Under the deck of a syringe pump, a 7.95 mm steel post is pulled down by a coil spring, and its upward travel must end after 28 mm, before the spring is crushed. Measured down from the deck's underside, a shim on the post (14 mm outside) has its upper face at 45.5 mm when the post is at rest. The spring stands on that shim; it is 10.0 mm inside and 11.4 mm outside, has 0.7 mm wire and about 12 coils, and needs a seat at its upper end. The post slides in an 8 mm hole through the syringe holder, which stands on the deck, and comes through a 9.2 mm hole in the 1 mm deck. The part is loaded by the spring's 5 to 11 N and by a hand that lifts too far. Make 1,200 a year.

One turned tube can seat the spring, keep it centred and stop the post, and the spring itself holds it against the deck, so it needs no fastener. Free-cutting brass C360 is drilled, turned and parted off in one chucking, and runs well beside a steel post.

The length follows from the stop: 45.5 - 28 = 17.5 mm overall. The spring then still has 16 mm beside the tube, against about 12 × 0.7 = 8.4 mm when solid.

The tube is 9.6 mm outside, which guides the 10.0 mm coils with a little play. Its bore of 8.2 mm leaves the post free, so the holder above does the guiding.

At the top, a flange of 12 × 1.5 mm covers the end of the spring and overlaps the deck's hole by 1.4 mm all round.

The part in CadQuery (millimetres):

```python
"""Spring sleeve, drawn upside down. Its flange stands on z = 0, the deck's underside; +z points down in the pump."""

import cadquery as cq

SLEEVE_D, SLEEVE_BORE, SLEEVE_L, SLEEVE_FLANGE_D, SLEEVE_FLANGE_T, SLEEVE_CHAMFER = 9.6, 8.2, 16, 12, 1.5, 0.2  # ends the lift

result = (
    cq.Workplane("XY")
    .circle(SLEEVE_FLANGE_D / 2)
    .extrude(SLEEVE_FLANGE_T)
    .faces(">Z")
    .workplane()
    .circle(SLEEVE_D / 2)
    .extrude(SLEEVE_L)
    .faces(">Z")
    .edges()
    .chamfer(SLEEVE_CHAMFER)
    .faces(">Z")
    .workplane()
    .hole(SLEEVE_BORE)
)
```
